- Two of these hold a robot's battery pack down in its tray; 400 a year.
- Datum: the tray's floor, at the middle of the pack's width.
- Pack: 250 mm wide and 140 mm high, with corners rounded by 5 mm.
- Fixing points: M6 studs that stand up through the floor at ±142 mm. The floor ends at ±158 mm.
- A foam pad, 230 x 26 x 8 mm, goes between strap and pack and should be squeezed by 2.5 mm.
- The pack's carrying handle stands 50 mm to one side of the strap's centre line and is 22 mm wide.
- Load: 210 N upward on each strap, when the robot takes a 5 g blow.
- Dry, inside the hull; the strap comes off whenever the pack is changed.

With 210 N spread over a span of 251 mm, the strap's top sees up to 6.6 N m. At 30 mm wide and 3 mm thick that is 146 MPa, below the yield of 5052-H32, about 195. At 2 mm it would be 330 MPa and the strap would stay bent. This alloy also folds without cracking at an inside radius equal to its thickness.

So it is a laser-cut strip with four bends, a hat that steps over the pack. Inside it is 251 mm wide, half a millimetre clear on each side, and 145.5 mm high. That is the pack plus the pad at its squeezed 5.5 mm, so tightening the nuts until the feet touch the floor gives the right pressure every time.

The feet end at ±158 mm, with the floor. Their 7.5 mm holes let the studs and the bends be a little out. A width of 30 mm covers the pad and stays 24 mm clear of the handle.

CAD program (CadQuery, mm):

```python
"""Battery strap."""

import cadquery as cq

CORNER_R = 2  # free corners of sheet
BRACKET_PLAY = 1.5  # of the holes on their M6 studs, as studs and bends may be a little out
BATTERY = (250, 190, 140)
TRAY_HALF = 158
STRAP_W = 30
STRAP_T = 3
STRAP_STUD_X = 142
STRAP_PAD, PAD_SQUEEZE = (230, 26, 8), 2.5

STRAP_X, STRAP_RISE = BATTERY[0] / 2 + 0.5, BATTERY[2] + STRAP_PAD[2] - PAD_SQUEEZE
STRAP_SECTION = [(-TRAY_HALF, 0), (-STRAP_X, 0), (-STRAP_X, STRAP_RISE), (STRAP_X, STRAP_RISE), (STRAP_X, 0), (TRAY_HALF, 0)]

OUTER_X, TOP = STRAP_X + STRAP_T, STRAP_RISE + STRAP_T
OUTER_SECTION = [(TRAY_HALF, STRAP_T), (OUTER_X, STRAP_T), (OUTER_X, TOP), (-OUTER_X, TOP), (-OUTER_X, STRAP_T), (-TRAY_HALF, STRAP_T)]


def inside_bend(edge):
    at = edge.Center()
    return abs(at.x) < OUTER_X + 1 and STRAP_T / 2 < at.z < STRAP_RISE + STRAP_T / 2


def outside_bend(edge):
    at = edge.Center()
    return abs(at.x) < OUTER_X + 1 and not STRAP_T / 2 < at.z < STRAP_RISE + STRAP_T / 2


strap = (
    cq.Workplane("XZ")
    .polyline(STRAP_SECTION + OUTER_SECTION)
    .close()
    .extrude(STRAP_W / 2, both=True)
)

# bends, with an inside radius of the sheet's thickness
strap = strap.edges("|Y").filter(inside_bend).fillet(STRAP_T)
strap = strap.edges("|Y").filter(outside_bend).fillet(2 * STRAP_T)

strap = strap.faces("<X or >X").edges("|Z").fillet(CORNER_R)

# stud holes
strap = (
    strap.faces(">Z")
    .workplane(origin=(0, 0, 0))
    .pushPoints([(-STRAP_STUD_X, 0), (STRAP_STUD_X, 0)])
    .hole(6 + BRACKET_PLAY)
)

result = strap
```
